Please design the fixed stub that carries one road wheel of a small tracked machine. All distances run from the outer face of a 5 mm beam web, which has a 16.5 mm hole for the stub.

- Inside the web: a 3 mm washer and an M16 locknut, 19.6 mm high.
- Outside: two 6202 bearings with a 20 mm spacer between them, from 41 to 83 mm. Their bore is 15 mm. An M8 screw and a washer hold them on.
- Above: the beam's flange, 19 mm over the axis, with a rounded root where it meets the web.

The wheel's middle is at 62 mm. It can put 1,000 N upward on the stub over a stone, or 600 N upward with 300 N sideways at the tread, 108 mm below the axis, in a skid turn. Quantity is 1,600 a year, for outdoor use.

The skid turn governs. At the web it gives 600 x 62 + 300 x 108 = 70 N m, so the stub needs a broad face clamped hard to the beam. C45 hexagon bar, 30 mm across flats, provides that face and something for a spanner to hold. It is chamfered to 29 mm at the web, which clears the angle's root.

Keeping that face from lifting takes 69,600 N mm / 4.8 mm = 14.5 kN of clamp, where 4.8 mm is the core radius of the 29 x 16.5 mm ring. That is 92 MPa in the M16 thread. The 32 mm tail passes the web, washer and nut with 4 mm to spare.

Outboard of the 35 mm collar, a 20 mm shoulder locates the first bearing at 41 mm. The 14.99 mm journal sees 45 N m at its root, 136 MPa. It ends 0.5 mm short of the outer bearing's face, so the M8 screw clamps the rings.

The part in build123d (millimetres):

```python
"""Road axle."""

from math import radians, tan
from build123d import *

ON_BASE = (Align.CENTER, Align.CENTER, Align.MIN)
HANGING = (Align.CENTER, Align.CENTER, Align.MAX)
PLATE = 5
TRACK_X = 230
BEARING_BORE = 15
BEARING_WIDTH = 11
SEAT_PLAY = 0.01
SPACER_LENGTH = 20
SPACER_D = 20
COLLAR_AF = 30
COLLAR_LENGTH = 35
AXLE_THREAD = 16
COLLAR_FACE = COLLAR_AF - 1
ROAD_TAIL = 32
END_THREAD, END_THREAD_DEPTH, END_DRILL, END_DRILL_DEPTH = 8, 19, 6.8, 25
SLIDER_BORE = 18
SLIDER_PRESS = 0.04
LEAD_IN = 0.5
BEAM_X = 163
BEAM_WALL = 5
COLLAR_X = BEAM_X + BEAM_WALL
TENSION_X = 185
TENSION_THREAD = 10
SEAT_FROM = TRACK_X - SPACER_LENGTH / 2 - BEARING_WIDTH - COLLAR_X
SEAT_TO = SEAT_FROM + SPACER_LENGTH + 2 * BEARING_WIDTH - 0.5
THREAD_CHAMFER, CENTRE_DEPTH = 1.5, 3  # the centre hole is only for a tensioned axle, which this one isn't


def tapped_hole(thread, depth, drill, drill_depth):
    """Cuts a blind tapped hole down from the current locations, drill point included."""
    point = drill / 2 / tan(radians(59))
    with BuildPart(mode=Mode.PRIVATE) as hole:
        with BuildSketch(Plane.XZ):
            Polygon((0, 0), (0, -drill_depth - point), (drill / 2, -drill_depth), (drill / 2, -depth), (thread / 2, -depth), (thread / 2, 0), align=None)
        revolve(axis=Axis.Z)
    add(hole.part, mode=Mode.SUBTRACT)


tail = ROAD_TAIL
tensioned = False

face = PLATE if tensioned else 0  # 0 here: the collar stands on the web's outer face; the tensioned branches make another axle
with BuildPart() as part:
    with BuildSketch(Plane.XY.offset(face)):
        RegularPolygon(COLLAR_AF / 2, 6, major_radius=False)
    extrude(amount=COLLAR_LENGTH - face)
    with Locations((0, 0, face)):
        Cone(COLLAR_FACE / 2, COLLAR_FACE / 2 + COLLAR_LENGTH, COLLAR_LENGTH, align=ON_BASE, mode=Mode.INTERSECT)
        Cylinder(SPACER_D / 2, SEAT_FROM - face, align=ON_BASE)
        Cylinder(AXLE_THREAD / 2, tail + face, align=HANGING)
    Cylinder((BEARING_BORE - SEAT_PLAY) / 2, SEAT_TO, align=ON_BASE)
    chamfer(part.edges().sort_by(Axis.Z)[0], THREAD_CHAMFER)
    chamfer(part.edges().sort_by(Axis.Z)[-1], LEAD_IN)
    with Locations((0, 0, SEAT_TO)):
        tapped_hole(END_THREAD, END_THREAD_DEPTH, END_DRILL, END_DRILL_DEPTH)
    if tensioned:
        with Locations((0, 0, 2 * LEAD_IN)):
            Cylinder((SLIDER_BORE + SLIDER_PRESS) / 2, PLATE, align=ON_BASE)
            Cone((SLIDER_BORE + SLIDER_PRESS) / 2 - LEAD_IN, (SLIDER_BORE + SLIDER_PRESS) / 2, LEAD_IN, align=HANGING)
        with Locations(Location((0, 0, TENSION_X - COLLAR_X), (90, 0, 0))):
            Cylinder(TENSION_THREAD / 2, COLLAR_AF, mode=Mode.SUBTRACT)
        with Locations((0, 0, -tail)):
            Cone(CENTRE_DEPTH * tan(radians(30)), 0, CENTRE_DEPTH, align=ON_BASE, mode=Mode.SUBTRACT)

result = part.part
```
